The painter in a hand-held automaton is a simple person shape that bows about its hips when a wire link holds its chest down. 200 a year.

Datum: the hip axis, running side to side.
- Two 1.5 mm wire stubs, one from each side, form the hips. The figure turns 13.6° on them. The leg wires stand 18.5 mm apart at 4.5 mm below the axis and spread upward.
- The link turns on a 1.5 x 5 mm pin, 5 mm forward and 14.7 mm up. Its eye is 3.2 mm across and 1.65 mm wide. Its tail runs out through the back, swings 9.8°, and ends in a 4 mm high loop that must pass through.
- Arms are 1.5 mm wire. The right arm and the left arm's lower end share one line, 10.5 mm up and 1 mm back, turned 18° so the right shoulder leads. The left arm's upper end sits 4.5 mm higher and needs 3.5 mm of depth.
- Link load 5 N. The toy may fall 750 mm.

A round peg figure suits the lathe, so the doll is turned from beech dowel with the grain upright. The body is 16.5 mm across, which leaves about 1 mm beside each leg. A 10 mm neck carries a 15.5 mm ball head with a small flat crown, and the whole stands 37.5 mm tall.

It is painted before it is drilled, so no paint gets into the bearings. The hip hole is 1.6 mm, a loose running fit with 0.1 mm of clearance on the wire.

A slot 2.5 mm wide and 4.5 mm high runs from chest to back. It passes the link's loop and gives the tail room to swing. The pin sits across it in a blind 1.55 mm hole, with 1.25 mm of its length held in wood on each side.

One 1.6 mm hole right through the chest takes the right arm and the left arm's lower end. It passes 1.45 mm below the slot. The left arm's upper end has its own socket, 4 mm deep.

The model, in CadQuery:

```python
"""Doll. A peg doll, drilled for the legs, the arms, the loop arm's second end and the pin, and slotted for the link.

The origin is the middle of the base, with x to the front and z up; the hip axis lies at x = 1, z = 4.5.
"""

import math

import cadquery as cq

BODY_D, BASE_R, SHOULDER_Z, SHOULDER_R = 16.5, 1, 22, 4
NECK_D, NECK_R = 10, 0.8
HEAD_D, HEAD_Z, DOLL_H = 15.5, 30, 37.5
HIP_X, HIP_Z = 1, 4.5
ARM_Z, ARM_YAW = 15, 18
SOCKET_DEPTH = 4  # both ends of the loop arm are glued in the left side
SLOT_Z, SLOT_W, SLOT_H = 19.5, 2.5, 4.5
EYE_X, EYE_Z = 6, 19.2  # the link's upper eye is pinned in the slot
WIRE_BEND = 2.25
WIRE_HOLE = 1.6
DOWEL_L = 5
DOWEL_HOLE = 1.55
YAW = math.radians(ARM_YAW)
CHEST = cq.Plane(
    origin=(0, 0, ARM_Z),
    xDir=(-math.sin(YAW), math.cos(YAW), 0),
    normal=(math.cos(YAW), math.sin(YAW), 0),
)


def doll_blank():
    """The doll before drilling: body, neck and a ball head with a small flat crown."""
    body = (
        cq.Workplane("XY")
        .circle(BODY_D / 2)
        .extrude(SHOULDER_Z)
        .edges("<Z")
        .fillet(BASE_R)
        .edges(">Z")
        .fillet(SHOULDER_R)
    )
    neck = cq.Workplane("XY").circle(NECK_D / 2).extrude(HEAD_Z)
    head = (
        cq.Workplane("XY", origin=(0, 0, HEAD_Z))
        .sphere(HEAD_D / 2)
        .intersect(cq.Workplane("XY").box(BODY_D, BODY_D, DOLL_H, centered=(True, True, False)))
    )
    return (
        body.union(neck)
        .union(head)
        .edges("%CIRCLE")
        .filter(lambda e: abs(e.radius() - NECK_D / 2) < 0.01)
        .fillet(NECK_R)
    )


legs = (
    cq.Workplane("XZ", origin=(HIP_X, 0, HIP_Z))
    .circle(WIRE_HOLE / 2)
    .extrude(BODY_D, both=True)
)
arms = (
    cq.Workplane(cq.Plane(origin=CHEST.origin, normal=CHEST.xDir))
    .circle(WIRE_HOLE / 2)
    .extrude(BODY_D, both=True)
)
socket = (
    cq.Workplane(cq.Plane(origin=CHEST.toWorldCoords((BODY_D / 2, 2 * WIRE_BEND)), normal=CHEST.xDir))
    .circle(WIRE_HOLE / 2)
    .extrude(-SOCKET_DEPTH)
)
pin = (
    cq.Workplane("XZ", origin=(EYE_X, BODY_D / 2, EYE_Z))
    .circle(DOWEL_HOLE / 2)
    .extrude((BODY_D + DOWEL_L) / 2)
)
slot = (
    cq.Workplane("YZ", origin=(0, 0, SLOT_Z))
    .slot2D(SLOT_H, SLOT_W, 90)
    .extrude(BODY_D, both=True)
)

result = doll_blank().cut(legs).cut(arms).cut(socket).cut(pin).cut(slot)
```
